Design the backbone of a folding camera quadcopter, 100,000 a year. Millimetres; nose −y, ground z 0. A belly shell meets it at z 7.6, with 1.7 screws at (±12.8, −39.2), (±16.6, 20.2), (±16.2, 43.5), entering at z 9, 15.1, 7.6. Nose tray and top cover sit at z 27, screwed through at (±8, −39) and (±10, 40.5). The flight board rests at z 29.6, screwed at (±11.3, −20.3) and (±11.3, 18.3); a video module hangs from z 20 at (±11.6, −30.5). A battery 27.6 wide, z 7.7–18.7, slides in from the tail to y −12.5, pushed with up to 30 N; its two contacts screw up against z 13.4 at (±3.5, −15.2). Rear arms pivot at (±21.6, 37.3) on 6 mm journals, z 15.1–18.1. Their 10 mm necks swing from 26° behind square to 80° forward, carrying 0.46 N of lift 70 mm out. Their motor leads rise through the hollow journals and turn inward above them. The middle belly screws also carry the shell's spring detents, which hold these arms with up to 12 N each. The nose tray has 2.15 mm locating holes at (±8, −35), and the contacts 1.2 mm ones at (±3.5, −18.2). The camera's ribbon comes in through the front wall, above z 16.

Everything hangs from or stands on one deck at z 27, so I make an ABS box open below, with 0.9 mm walls for low mass. It moulds with a straight draw; the core forms the battery tunnel and the arm openings.

The waist is 39 mm wide, too narrow for the pivots, so a housing bulges out on each side over the rear arms. A 6.15 mm seat in each takes the journal. The opening's edges are the arm's stops. Where the open arm bears, a web ties the wall to the nearby screw boss, and a rib ties it to the pivot seat.

The 30 N battery push lands on a cross wall under the deck. It also joins the contact posts to the side walls, and a diagonal rib braces each post forward.

The contact posts and the belly bosses are long, so 2 mm holes core them from above to avoid thick plastic. The rear belly bosses are the longest, and stand so near the deck's edge that their holes, which go down to z 13.3, break out of it. Each leaves a groove that shows for about 4 mm below the top cover, but running the pilot hole up instead would take a core pin 1.4 mm thick and 13 mm long, which would bend. Left solid, such a boss would merge with a web that filled the corner at the stop into a lump nearly 4 mm thick, four times the wall, which would sink and hold up the moulding cycle. So the web only thickens the housing's wall to about 1.5 mm, and widens at the stop; with the boss cored, no spot there is thicker than about 2.5 mm. The web is open toward the arm, because a closed pocket in it would need a core blade less than 2 mm thick and as long as that pin. Openings in the deck save weight and pass wires.

CAD program (CadQuery, mm):

```python
"""Middle frame."""

import math
import cadquery as cq

WALL = 0.9
PLATE = 1
DRAFT = 0.8
PLAY = 0.1
RUNNING = 0.15
BODY_PILOT = 1.35
BODY_CLEAR = 1.9
BODY_BOSS = 3.6
PILOT_DEPTH = 4.8
REAR_HINGE, REAR_Z, REAR_OPEN, REAR_FOLDED = (21.6, 37.3), 5, 26, -80
CAMERA_AXIS = (0, -51.5, 17)
ARM_HALF = 5
NECK_TOP = 10.1
JOURNAL_D = 6
WIRE_SLOT = 2.2
REAR_JOURNAL = 3
RIM_Z = 7.6
DECK_Z = 27
FRAME_FRONT = -44.3
FRAME = [(18.4, FRAME_FRONT, 1.6), (19.7, -5), (19.7, 20), (18.3, 35), (16.4, 47.4, 3), (0, 52, 45)]
HOUSING = [(12, 17), (19.5, 17), (28.2, 27, 1.5), (27.7, 40, 3), (22.5, 45.3), (17, 46.9), (12, 46.9)]
HOUSING_ROOF = [(31, 0), (31, 20.6), (18.4, 26.6)]
HOUSING_SIDE = [(10, 0), (50, 0), (50, 20), (35, 26.4), (10, 28)]
HOUSING_BEAD, BEAD_TOP = [(19.5, 17.4), (21.4, 19.6), (20, 36), (18, 36), (19.5, 20)], 27.6
PLUNGER_Y = -9.4
BELLY_SCREWS = [(12.8, -39.2, 1.4), (16.6, 20.2, 7.5), (16.2, 43.5, 0)]  # x, y, and how far the boss is raised
DECK_SCREW = (10, 40.5)
TRAY_SCREW = (8, -39)
BOARD_Z = 29.6
BOARD_SCREWS = [(11.3, -20.3), (11.3, 18.3)]
VIDEO_Y, VIDEO_Z, VIDEO_SIZE, VIDEO_SCREW_X = -30.5, 19.2, (28, 12, 0.8), 11.6
BATTERY_HALF = 13.8
BATTERY_FRONT = -12.5
BATTERY_MID = 13.2
BATTERY_TOP = 18.7
CONTACT_X = 3.5
CONTACT_THICK = 0.46
CONTACT_SCREW_Y = -15.2
CONTACT_PEG_Y = -18.2
CONTACT_Z = BATTERY_MID - CONTACT_THICK / 2


def both(half):
    """A symmetric outline from its half."""
    return [*half, *[(-p[0], *p[1:]) for p in reversed(half) if p[0] > 0]]


def sided(points, side):
    return [(side * p[0], *p[1:]) for p in points]


def pairs(*points):
    return [(side * x, *rest) for x, *rest in points for side in (1, -1)]


def box(x0, x1, y0, y1, r=0):
    return [(x, y, r) for x, y in ((x0, y0), (x1, y0), (x1, y1), (x0, y1))]


def polar(centre, radius, angle):
    return centre[0] + radius * math.cos(math.radians(angle)), centre[1] + radius * math.sin(math.radians(angle))


def anticlockwise(points):
    area = sum(a[0] * b[1] - a[1] * b[0] for a, b in zip(points, points[1:] + points[:1]))
    return points if area > 0 else points[::-1]


def inset(points, by):
    """The outline moved inward."""
    points, moved = anticlockwise(points), []
    for a, p, b in zip(points[-1:] + points, points, points[1:] + points[:1]):
        u = cq.Vector(p[0] - a[0], p[1] - a[1]).normalized()
        v = cq.Vector(b[0] - p[0], b[1] - p[1]).normalized()
        shift = cq.Vector(-u.y - v.y, u.x + v.x) * (by / (1 + u.dot(v)))
        radius = max(p[2] - math.copysign(1, u.cross(v).z) * by, 0.3) if p[2:] and p[2] else 0
        moved.append((p[0] + shift.x, p[1] + shift.y, radius))
    return moved


def outline(points, z):
    points = anticlockwise(points)
    face = cq.Face.makeFromWires(cq.Wire.makePolygon([cq.Vector(p[0], p[1], 0) for p in points], close=True))
    for p in points:
        if p[2:] and p[2]:
            corner = min(face.Vertices(), key=lambda v: math.dist(v.toTuple()[:2], p[:2]))
            face = face.fillet2D(p[2], [corner])
    return face.outerWire().moved(cq.Location(cq.Vector(0, 0, z)))


def lean(height, draft=DRAFT):
    return abs(height) * math.tan(math.radians(draft))


def prism(points, z0, z1, draft=DRAFT):
    """The outline at z0, drawn to z1 and narrowing by the draft."""
    if draft:
        solid = cq.Solid.makeLoft([outline(points, z0), outline(inset(points, lean(z1 - z0, draft)), z1)], True)
    else:
        solid = cq.Solid.extrudeLinear(outline(points, z0), [], cq.Vector(0, 0, z1 - z0))
    return cq.Workplane(obj=solid)


def across(points, plane, half=90):
    """A side or front view, drawn through both ways."""
    return cq.Workplane(plane).polyline([p[:2] for p in points]).close().extrude(half, both=True)


def turned(profile, at=(0, 0)):
    """A half section (radius, z), revolved about an upright axis."""
    return cq.Workplane("YZ", origin=(*at, 0)).polyline(profile).close().revolve(360, (0, 0, 0), (0, 1, 0))


def post(at, d, z0, z1, draft=DRAFT):
    """A round boss, or the hole of a core pin: d at z0, narrowing toward z1."""
    return turned([(0, z0), (d / 2, z0), (d / 2 - lean(z1 - z0, draft), z1), (0, z1)], at)


def bore(at, d, z0, z1, lead=0.0, draft=0.0):
    """A hole from its mouth at z0, with a lead-in."""
    mouth = [(d / 2 + lead, z0), (d / 2, z0 + math.copysign(lead, z1 - z0))] if lead else [(d / 2, z0)]
    return turned([(0, z0), *mouth, (d / 2 - lean(z1 - z0, draft), z1), (0, z1)], at)


def pilot(at, d, z0, z1):
    """The cored hole for a tapping screw."""
    return bore(at, d + 0.04, z0, z1, 0.2, 0.6)


def about(centre, heading, points):
    """An outline given along a heading and to its left."""
    return [(*polar(polar(centre, u, heading), v, heading + 90), *rest) for u, v, *rest in points]


def swing(hinge, opened, folded):
    """The room that an arm's neck sweeps; its two straight sides are the stops."""
    way = math.copysign(90, folded - opened)
    start, end = polar(hinge, ARM_HALF + 0.05, opened - way), polar(hinge, ARM_HALF + 0.05, folded + way)
    return [start, polar(start, 26, opened), polar(hinge, 34, (opened + folded) / 2), polar(end, 26, folded), end]


TRAY_PEG, PEG_D, FRONT_OPENING = (8, -35), 2, box(-5, 5, -39.5, -29, 1.5)
NOTCH_TOP = REAR_Z + NECK_TOP + 0.3
SOCKET_TOP = NOTCH_TOP + 6.7
STOP_WEB = [(15.4, 44.9), (18.5, 44.9), (21.2, 44.2), (21.9, 42.9), (24, 42.9), (24, 47), (15.4, 47)]  # joins a rear arm's open stop, along the wall, to the screw boss beside it
STOP_TIE = about(REAR_HINGE, REAR_OPEN, box(2.2, 3.2, 2, 9))  # and, over the arm's neck, to the pivot's seat
CROSS_WALL = [(6, BATTERY_MID + 3), (20, 25), (20, DECK_Z)]  # seen from the front: it stops the battery and joins the contacts' posts to the side walls
BRACE, BRACE_HEADING = [(6, 18.5), (20, 25.5), (20, DECK_Z)], -33  # the same for the rib that braces each post forward, and its heading
BOSS_CORE = 2  # the long bosses are cored from the deck
RIBBON_NOTCH = box(-4, 4, FRAME_FRONT - 1, FRAME_FRONT + 3)
DECK_OPENINGS = [FRONT_OPENING, box(-8, 8, -27, -19.8, 1.5), box(-4.2, 4.2, 38, 46.5, 1.5),  # they save weight and pass the wires
                 both([(11, -11, 2), (11, 1, 1), (15, 1, 1), (15, 14.5, 1), (7.5, 14.5, 1), (7.5, 22.5, 1), (15, 22.5, 2), (14, 35, 2)])]


def frame_form(wall=0.0):
    """The middle frame's outside, or with a wall its room."""
    housings = cq.Workplane()
    for side in (1, -1):
        housings = housings.union(prism(inset(sided(HOUSING, side), PLATE * wall / WALL), RIM_Z, DECK_Z))
    housings = housings.intersect(across(inset(both(HOUSING_ROOF), wall), "XZ"))
    housings = housings.intersect(across(inset(HOUSING_SIDE, wall), "YZ"))
    return prism(inset(both(FRAME), wall), RIM_Z, DECK_Z - wall).union(housings)


def frame_notches():
    """The openings for the rear arms and the battery."""
    notches = prism(box(-BATTERY_HALF - 0.35, BATTERY_HALF + 0.35, 42, 56), RIM_Z, BATTERY_TOP + 0.2)
    for side in (1, -1):
        notches = notches.union(prism(sided(swing(REAR_HINGE, REAR_OPEN, REAR_FOLDED), side), RIM_Z, NOTCH_TOP))
    return notches


under = DECK_Z - WALL
contact_seat = CONTACT_Z + CONTACT_THICK

half = CROSS_WALL[-1][0]
cross_wall = prism(
    box(-half, half, BATTERY_FRONT - WALL - PLAY, BATTERY_FRONT - PLAY), CROSS_WALL[0][1], DECK_Z, -0.6
).intersect(across(both(CROSS_WALL), "XZ"))

brace = prism(
    about((CONTACT_X, CONTACT_SCREW_Y), BRACE_HEADING, box(0, BRACE[-1][0], -WALL / 2, WALL / 2)), BRACE[0][1], DECK_Z, -0.6
).intersect(across(both(BRACE), "XZ"))

inside = cq.Workplane()
for *at, lift in pairs(*BELLY_SCREWS):
    inside = inside.union(post(at, BODY_BOSS, RIM_Z + lift, DECK_Z, -0.6))
for side in (1, -1):
    x, y, _ = BELLY_SCREWS[1]
    for rib in (box(x, 24, y - 0.5, y + 0.5), [(x - 0.4, y - 0.3), (x + 2.8, y - 4.3), (x + 3.6, y - 3.7), (x + 0.4, y + 0.3)]):  # they brace the boss that holds a rear detent
        inside = inside.union(prism(sided(rib, side), NOTCH_TOP + PLAY, DECK_Z, -0.6))
    inside = inside.union(post((side * REAR_HINGE[0], REAR_HINGE[1]), JOURNAL_D + 2.4, NOTCH_TOP - 0.1, DECK_Z, -0.6))
    for x, y0, y1 in ((12, -5, -1), (5.5, 41, 46)):  # ribs over the battery
        inside = inside.union(prism(sided(box(x, x + 1, y0, y1), side), BATTERY_TOP + 0.2, DECK_Z, -0.6))
    inside = (
        inside.union(post((side * CONTACT_X, CONTACT_SCREW_Y), BODY_BOSS, contact_seat, DECK_Z, -0.6))
        .union(prism(sided(box(CONTACT_X - 0.7, CONTACT_X + 0.7, CONTACT_PEG_Y - 0.8, CONTACT_SCREW_Y), side), contact_seat, DECK_Z, -0.6))
        .union(post((side * CONTACT_X, CONTACT_PEG_Y), 1.1, contact_seat, contact_seat - 1))
        .union(post((side * VIDEO_SCREW_X, VIDEO_Y), BODY_BOSS, VIDEO_Z + VIDEO_SIZE[2], DECK_Z, -0.6))
    )
inside = inside.union(cross_wall).union(brace).union(brace.mirror("YZ")).intersect(frame_form(WALL / 2))

stop_ribs = cq.Workplane()  # the open arms bear on them
for side in (1, -1):
    for rib, low in ((STOP_WEB, RIM_Z), (STOP_TIE, NOTCH_TOP)):
        stop_ribs = stop_ribs.union(prism(sided(rib, side), low, DECK_Z, -0.6))
stop_ribs = stop_ribs.intersect(frame_form(WALL / 2))

wells = cq.Workplane()  # over the rear pivots, for the leads
for at in pairs(REAR_HINGE):
    wells = wells.union(post(at, JOURNAL_D - 0.6, NOTCH_TOP - 0.1, DECK_Z))
wells = wells.intersect(frame_form(WALL))

# along the top of a rear housing
bead = prism(HOUSING_BEAD, DECK_Z - 3, BEAD_TOP).faces(">Z").edges().chamfer(0.6)

frame = (
    frame_form()
    .union(bead)
    .union(bead.mirror("YZ"))
    .cut(frame_form(WALL))
    .union(stop_ribs)
    .cut(frame_notches())
    .union(inside)
)
for at in pairs(*BOARD_SCREWS):
    frame = (
        frame.union(post(at, BODY_BOSS, DECK_Z, BOARD_Z))
        .union(post(at, BODY_BOSS, under, under - 2.4))
        .cut(pilot(at, BODY_PILOT, BOARD_Z, BOARD_Z - PILOT_DEPTH))
    )
for at in pairs(TRAY_PEG):
    frame = frame.union(post(at, PEG_D, DECK_Z, DECK_Z + 1.6, 2))
frame = frame.union(prism(box(-3, 3, PLUNGER_Y - 3.2, PLUNGER_Y - 2), DECK_Z, BOARD_Z))  # bears the board just in front of its power switch, whose middle is at PLUNGER_Y
for *at, lift in pairs(*BELLY_SCREWS):
    frame = frame.cut(pilot(at, BODY_PILOT, RIM_Z + lift, RIM_Z + lift + PILOT_DEPTH))
for at in pairs((CONTACT_X, CONTACT_SCREW_Y)):
    frame = frame.cut(pilot(at, BODY_PILOT, contact_seat, contact_seat + PILOT_DEPTH + 0.4))
    frame = frame.cut(bore(at, BOSS_CORE, DECK_Z, contact_seat + PILOT_DEPTH + 0.4 + WALL, 0, 0.6))
for *at, lift in pairs(*BELLY_SCREWS):  # the rear pair's holes break out of the deck's edge
    frame = frame.cut(bore(at, BOSS_CORE, DECK_Z, RIM_Z + lift + PILOT_DEPTH + WALL, 0, 0.6))
for at in pairs((VIDEO_SCREW_X, VIDEO_Y)):
    frame = frame.cut(pilot(at, BODY_PILOT, VIDEO_Z + VIDEO_SIZE[2], VIDEO_Z + VIDEO_SIZE[2] + PILOT_DEPTH))
for at in pairs(DECK_SCREW, TRAY_SCREW):
    frame = frame.cut(bore(at, BODY_CLEAR, under, DECK_Z))
for side in (1, -1):
    x, y, low = side * REAR_HINGE[0], REAR_HINGE[1], NOTCH_TOP - 0.1
    frame = frame.cut(bore((x, y), JOURNAL_D + RUNNING, low, low + REAR_JOURNAL, 0.3, 0.6))
    frame = frame.cut(prism(box(x - side * 5, x, y - WIRE_SLOT / 2, y + WIRE_SLOT / 2), low, SOCKET_TOP))
frame = frame.cut(wells)
for opening in DECK_OPENINGS:
    frame = frame.cut(prism(opening, under, DECK_Z, 0))
frame = frame.cut(prism(RIBBON_NOTCH, CAMERA_AXIS[2] - 1, DECK_Z + 1, -DRAFT))

result = frame
```
